- Seals the joint between a water valve's body and its bonnet. The two iron faces meet, so the gasket carries no clamping load.
- It lies in a groove in the body, 5.5 mm wide and 3 mm deep, closed by the flat bonnet.
- Datum: middle of the joint. The groove's centre line runs 12 mm outside an octagon with corners at (±63.5, ±8.5) and (±49, ±20.5), so it measures 151 × 65 mm.
- Pressure from inside: 16 bar in service, 24 bar at test.
- Water to 70 °C. The joint is opened only for service.
- Squeeze should be 15 to 30 % of the section, with room left for the seal to bulge.
- 4,000 a year.

The groove sets the path, which leaves the section and the material to choose. EPDM stands warm water well, and a round cord seals on two narrow lines without much force.

A 4 mm cord in a 3 mm groove is squeezed 1 mm, or 25 %. It fills 12.6 of the groove's 16.5 mm², about three quarters, so it can bulge sideways. A 5 mm cord has 19.6 mm² of section and would hold the iron faces apart; a 3 mm cord would not be squeezed at all.

The ring is compression moulded in one closed piece to the shape of the groove. It has no glued joint to leak, and it lies in place while the bonnet comes down. The mould parts at the cord's mid-height, which keeps the flash off the upper and lower sealing lines.

CAD program (OpenSCAD, mm):

```openscad
// Gasket, unsqueezed; its origin is at the cord's mid-height, 1 mm below the joint face as it lies in the groove.

$fn = 96;

GASKET_BENDS = [for (side = [1, -1], p = [[63.5, 8.5], [49, 20.5], [-49, 20.5], [-63.5, 8.5]]) side * p];  // their centres
GASKET_R = 12;
GASKET_CORD = 4;

// Direction that faces outwards from the straight after bend i
function outward(i) =
    let (n = len(GASKET_BENDS), d = GASKET_BENDS[(i + 1) % n] - GASKET_BENDS[i % n])
    atan2(-d[0], d[1]);

// The middle line of the gasket, as [centre of the bend, angle around it]
gasket_path = [
    for (i = [0 : len(GASKET_BENDS) - 1])
        let (
            start = outward(i + len(GASKET_BENDS) - 1),
            turn = (outward(i) - start + 360) % 360,
            steps = ceil(turn * $fn / 360)
        )
        for (k = [0 : steps]) [GASKET_BENDS[i], start + turn * k / steps]
];

// Round cord of diameter d, swept along a closed path of bends with radius r
module cord(path, r, d) {
    rings = len(path);
    sides = $fn;

    points = [
        for (p = path, j = [0 : sides - 1])
            let (t = 360 * j / sides, reach = r + d / 2 * cos(t))
            [p[0][0] + reach * cos(p[1]), p[0][1] + reach * sin(p[1]), d / 2 * sin(t)]
    ];

    faces = [
        for (i = [0 : rings - 1], j = [0 : sides - 1])
            let (a = i * sides, b = (i + 1) % rings * sides, k = (j + 1) % sides)
            [a + j, a + k, b + k, b + j]
    ];

    polyhedron(points = points, faces = faces, convexity = 4);
}

cord(gasket_path, GASKET_R, GASKET_CORD);
```
